- The part limits how far a hanging tool can be turned about its vertical tube, so that the air hoses aren't wound up. It turns with the tool.
- It is clamped between a spindle's face, 96 mm in diameter, and the tube's flange, 102 mm in diameter.
- Four M8 screws on a 78 mm circle, at 0, 90, 180 and 270 degrees, pass through it. A pilot of 29.95 mm passes its middle.
- The fixed stop above it is a round screw head, 16 mm in diameter, at radius 62. It ends 4 mm above the part's top face.
- Allowed turn: 150 degrees each way from the middle position.
- An operator pushing 200 N at 0.78 m loads a stop with about 2.5 kN.
- 60 a year.

The fixed stop is a screw head, so the simplest partners are two more M10 screw heads on the same radius, and this part only has to hold them. It is a flat disc, laser-cut from 7.94 mm S235 plate.

Two 16 mm heads that touch at radius 62 are 2 × asin(8 / 62) = 14.8 degrees apart. For 150 degrees each way, each screw therefore sits 180 − 150 − 14.8 = 15.2 degrees from the point opposite the middle position. Those are the two 11 mm holes, at 74.8 and 105.2 degrees.

The disc is 152 across, which leaves 8.5 mm of plate outside these holes. Under 2.5 kN a screw presses its hole with 2,500 / (10 × 7.94) = 31 MPa. Four 9 mm holes pass the flange's screws, and the 30.4 mm bore drops over the pilot.

CAD program (FreeCAD, mm):

```python
"""Swivel disc."""

import math
import FreeCAD as App
import Part
from FreeCAD import Vector

T8 = 7.94
HEAD = {5: 8.5, 6: 10, 8: 13, 10: 16, 12: 18, 16: 24}  # ISO 4762 heads
CLEAR = {4: 4.5, 5: 5.5, 6: 6.6, 8: 9, 10: 11, 12: 13.5, 14: 15.5, 16: 18}
WELD_PLAY = 0.4  # added to the pilot's nominal diameter for the bore; nothing is welded here
SWING = 150
SWIVEL_PILOT = (30, 15)
SWIVEL_STOP_R = 62
SWIVEL_DISC_D = 152
SWIVEL_BOLT_R = 39


def polar(radius, angles):
    return [(radius * math.cos(math.radians(a)), radius * math.sin(math.radians(a))) for a in angles]


def subtended(width, radius):
    """The angle between two round stops that touch on one circle."""
    return 2 * math.degrees(math.asin(width / 2 / radius))


SWIVEL_STOP_ANGLE = 180 - SWING - subtended(HEAD[10], SWIVEL_STOP_R)
SWIVEL_STOPS = polar(SWIVEL_STOP_R, (90 - SWIVEL_STOP_ANGLE, 90 + SWIVEL_STOP_ANGLE))


def holes(points, d, depth):
    """Round holes, as cylinders to cut."""
    return [Part.makeCylinder(d / 2, depth, Vector(x, y, 0)) for x, y in points]


def ring_plate(outside, inside, thickness, *patterns):
    """A round plate with a bore and patterns of (points, diameter)."""
    plate = Part.makeCylinder(outside / 2, thickness)
    cutters = holes([(0, 0)], inside, thickness)
    for points, d in patterns:
        cutters += holes(points, d, thickness)
    return plate.cut(cutters)


SWIVEL_BOLTS = polar(SWIVEL_BOLT_R, range(0, 360, 90))


def make_swivel_disc():
    return ring_plate(SWIVEL_DISC_D, SWIVEL_PILOT[0] + WELD_PLAY, T8, (SWIVEL_BOLTS, CLEAR[8]), (SWIVEL_STOPS, CLEAR[10]))


result = make_swivel_disc()
Part.show(result)
```
